One bracket design must hold a 0.4 kg wireless charging head either on a robot's plastic box or on a 25 mm post, and close the head's back against rain. From the head's centre, with y up, the box's M3 screws come from behind at x ±26, y -3.5 and -34.5, and the post's at x 0, y ±25. In front sits a metal shell, 88 mm square with 12 mm corner radii and 3 mm walls, open towards the bracket. It is held by four M3 screws through its sides at y ±24, 4 mm from its rear edge, and seals on a foam ring 2.5 mm wide that must be squeezed to 1.3 mm. A circuit board inside needs four screws at 50 x 46 mm, 3 mm clear of the bracket. The head should be shielded from knocks from below. Each robot set uses two, so the maker needs 20 a year.

Water must find no way through, so every screw hole is blind. The 6 mm plate alone is too thin for the rear inserts; six feet, 4 mm high, give room for holes 8.5 mm deep and still leave 1.5 mm closed. Four feet fit the box and two the post, so one shape serves both places.

A rebate 1.3 mm deep round the front holds the foam ring, and the metal shell closes down onto the plate beside it. Four lugs fit inside the shell's walls with 0.2 mm of play. They centre it sideways and hold inserts for its side screws. Four posts, 3 mm high, carry the board. A shelf, 70 mm wide, reaches 39 mm forward of the plate and guards the head from below. The head reaches 39.5 mm forward, and a shelf 30 mm long, counted from the plate's back, would leave its front 15.5 mm, with the coil, bare. So the shelf is 45 mm long, which ends it 0.5 mm behind the head's face. One edge also has two spare screw holes.

Feet, lugs, posts and shelf point in several directions. Printed from PA12 powder they cost no extra set-ups and need no mould for 20 pieces.

The part in FreeCAD (millimetres):

```python
"""Head bracket. It has no hole through it: on the robot's box it is held by four of its feet, on the post by the other two."""

import FreeCAD as App
import Part
from FreeCAD import Vector

UP = Vector(0, 0, 1)
RIGHT = Vector(1, 0, 0)
LEFT = Vector(-1, 0, 0)
SIDES = (-1, 1)
mirrored = lambda *points: [(side * x, y) for x, y in points for side in SIDES]
FOAM_FITTED = 1.3
CHARGER_BOARD_HOLES = (50, 46)
corners = lambda w, h, x=0, y=0: [(x + a * w / 2, y + b * h / 2) for a in SIDES for b in SIDES]
HEAD_D = 88
HEAD_R = 12
BRACKET_T, BRACKET_FEET, BRACKET_DROP, SHELF = 6, 4, 50, (70, 3, 45)  # the shelf ends 0.5 behind the head's face
HEAD_BOLTS, DOCK_BOLTS = mirrored((26, -3.5), (26, -34.5)), [(0, side * 25) for side in SIDES]
FOOT_D, INSERT_HOLE = 10, (4, 8.5)  # the bracket's feet take M3 heat-set inserts in blind holes
HEAD_REBATE = 2.7
BASE_WALL = 3
BASE_SCREW_Y = 24
BASE_SCREW_Z = 4
BOARD_BOSS = 3
EDGE_SCREWS, PILOT = [(-5.5, 1.4), (-20.5, 1.4)], (2.3, 9)  # spare holes in the bracket's edge; they and the board's posts have pilot holes for 2.9 mm tapping screws
TAPPING_BOSS = 6.4


def rounded_box(x, y, z, width, depth, height, radius):
    """A box from its low corner, with its upright edges rounded."""
    box = Part.makeBox(width, depth, height, Vector(x, y, z))
    return box.makeFillet(radius, [e for e in box.Edges if e.BoundBox.ZLength > height / 2])


def head_outline(inset):
    size = HEAD_D - 2 * inset
    return rounded_box(-size / 2, -size / 2, BRACKET_T - FOAM_FITTED, size, size, FOAM_FITTED, HEAD_R - inset)


lug, rebate = HEAD_D / 2 - BASE_WALL - 0.2, head_outline(-1).cut(head_outline(HEAD_REBATE))
plate = rounded_box(-HEAD_D / 2, -BRACKET_DROP, 0, HEAD_D, HEAD_D / 2 + BRACKET_DROP, BRACKET_T, 3)
bracket = plate.cut(rebate)

# a shelf guards the head from below
added = [Part.makeBox(*SHELF, Vector(-SHELF[0] / 2, -BRACKET_DROP, 0))]
holes = []

for x, y in HEAD_BOLTS + DOCK_BOLTS:
    foot = Vector(x, y, -BRACKET_FEET)
    added.append(Part.makeCylinder(FOOT_D / 2, BRACKET_FEET, foot))
    holes.append(Part.makeCylinder(INSERT_HOLE[0] / 2, INSERT_HOLE[1], foot, UP))

for y, z in EDGE_SCREWS:
    edge = Vector(HEAD_D / 2, y, z)
    added.append(Part.makeCylinder(TAPPING_BOSS / 2, PILOT[1] + 2, edge, LEFT))
    holes.append(Part.makeCylinder(PILOT[0] / 2, PILOT[1], edge, LEFT))

for x, y in corners(*CHARGER_BOARD_HOLES):
    added.append(Part.makeCylinder(TAPPING_BOSS / 2, BOARD_BOSS, Vector(x, y, BRACKET_T)))
    holes.append(Part.makeCylinder(PILOT[0] / 2, 7.4, Vector(x, y, BRACKET_T + BOARD_BOSS), -UP))

for x, y in corners(2 * lug - 8, 2 * BASE_SCREW_Y):  # lugs locate the metal shell and take M3 inserts
    added.append(Part.makeBox(8, 10, 2 * BASE_SCREW_Z, Vector(x - 4, y - 5, BRACKET_T)))

for x, y in corners(2 * lug, 2 * BASE_SCREW_Y):
    inward = LEFT if x > 0 else RIGHT
    holes.append(Part.makeCylinder(INSERT_HOLE[0] / 2, 6.5, Vector(x, y, BRACKET_T + BASE_SCREW_Z), inward))

bracket = bracket.multiFuse(added).removeSplitter()

# the lugs' outer top edges
lug_top = BRACKET_T + 2 * BASE_SCREW_Z
lug_edges = [
    e for e in bracket.Edges
    if abs(abs(e.CenterOfMass.x) - lug) < 0.01 and abs(e.CenterOfMass.z - lug_top) < 0.01
]
bracket = bracket.makeChamfer(0.6, lug_edges)

result = bracket.cut(holes)
Part.show(result)
```
